- Back and base of a robot's charging dock, which stands on the floor against a wall.
- Datum: floor, under the middle of the dock's front face; y toward the wall.
- Housing: open at the back, where it ends at y 122. It is 394 wide at z 8 and 356 at z 338, before its four corners are rounded to 16.
- Four M4 threaded spacers in the housing end at y 122, at x ±150, z 90 and 295.
- Four stick-on feet, 4 high, go underneath.
- Wall: the skirting may be 12 thick and 200 high. Two M6 levelling feet must bear above it; two wall screws should be able to hold the dock.
- An M4 earth stud at (100, 70) in x and z.
- Load: the charging robot pushes toward the wall with up to 40 N at z 122.
- Volume: 2,000 a year.

Back and base meet at a right angle, so one sheet with a single bend replaces two parts and a joint. It is 2 mm DC01, laser cut and powder coated. Steel also gives the earth stud a solid place, but the powder coat insulates. Mask a 12 mm circle round the stud's hole on the inner face, so that its washer and nut meet bare steel.

The base is 388 mm wide and 118 mm deep. The back rises to z 337 and tapers with the housing, staying just inside its outline down to z 16. Below that its square corners stand out past the housing's rounded ones, by 14 mm sideways at z 8. Cut them off on a slant, from the edge at z 18 to x ±180 at z 8, and narrow the bend and the base to 360 mm.

The levelling feet sit at z 250, x ±120, in pressed-in M6 nuts; 2 mm of sheet is too thin for the thread. Set 15 mm out, they clear the skirting. Of the robot's 40 N they take 40 x 122 / 250 = 20 N, and the floor takes the rest.

Two keyholes at z 280 have 10 mm openings and 5 mm slots upward, so the dock drops onto screws already in the wall. Four plain 4.5 mm holes meet the spacers.

CAD program (build123d, mm):

```python
"""Dock frame. The dock's back and its base in one bent plate. Two feet bear on the wall above the skirting, and two keyholes take screws in it."""

from build123d import *

SHEET = 2
DOCK_DEPTH = 122
DOCK_Z = 8
DOCK_H = 338
DOCK_W = (394, 356)
FOOT_H = 4
DOCK_SPACERS = [(x, z) for z in (90, 295) for x in (-150, 150)]
DOCK_SEAT = 12
EARTH_AT = (100, 70)
WALL_FEET = [(-120, 250), (120, 250)]
KEYHOLES = [(-60, 280), (60, 280)]
CLEAR = {3: 3.4, 3.5: 3.9, 4: 4.5, 5: 5.5, 6: 6.6, 10: 10.5}
CLINCH_HOLE = {3: 4.2, 4: 5.4, 6: 8.7}
LEFT = (1, 0, 0)
RIGHT = (-1, 0, 0)
BACK = (0, 1, 0)
SIDES = (1, -1)
FAR = 300


def facing(at, way, across=None):
    """A place whose z axis points the given way."""
    return Location(Plane(at, x_dir=across or (BACK if way[0] else LEFT), z_dir=way))


def outline(plane, points):
    with BuildSketch(plane) as sketch:
        with BuildLine():
            Polyline(*points, close=True)
        make_face()
    return sketch.sketch


def strip(plane, points, t=SHEET):
    """The section of a bent sheet along its middle line; the inside radius is one thickness."""
    with BuildSketch(plane) as sketch:
        with BuildLine():
            FilletPolyline(*points, radius=1.5 * t)
        trace(line_width=t)
    return sketch.sketch


def dock_seats(points, y=DOCK_SEAT):
    return [facing((x, y, z), BACK, RIGHT) for x, z in points]


y, z = DOCK_DEPTH + SHEET / 2, FOOT_H + SHEET / 2
with BuildPart() as frame:
    extrude(strip(Plane.YZ, [(6, z), (y, z), (y, DOCK_H - 1)]), DOCK_W[0] / 2 - 3, both=True)
    for s in SIDES:
        edge = [(DOCK_W[0] / 2 - 3, DOCK_Z + 25), (DOCK_W[1] / 2 - 1, DOCK_H - 12), (DOCK_W[1] / 2 - 12, DOCK_H - 1), (FAR, DOCK_H - 1)]
        extrude(outline(Plane.XZ.offset(-y), [(s * a, b) for a, b in edge]), SHEET, both=True, mode=Mode.SUBTRACT)
    with Locations(*dock_seats([*DOCK_SPACERS, EARTH_AT], y)):
        Hole(CLEAR[4] / 2)
    with Locations(*dock_seats(WALL_FEET, y)):
        Hole(CLINCH_HOLE[6] / 2)
    with BuildSketch(Plane.XZ.offset(-y)):
        with Locations(*KEYHOLES):
            Circle(5)
            SlotCenterPoint((0, 6), (0, 12), 5)
    extrude(amount=SHEET, both=True, mode=Mode.SUBTRACT)

result = frame.part
```
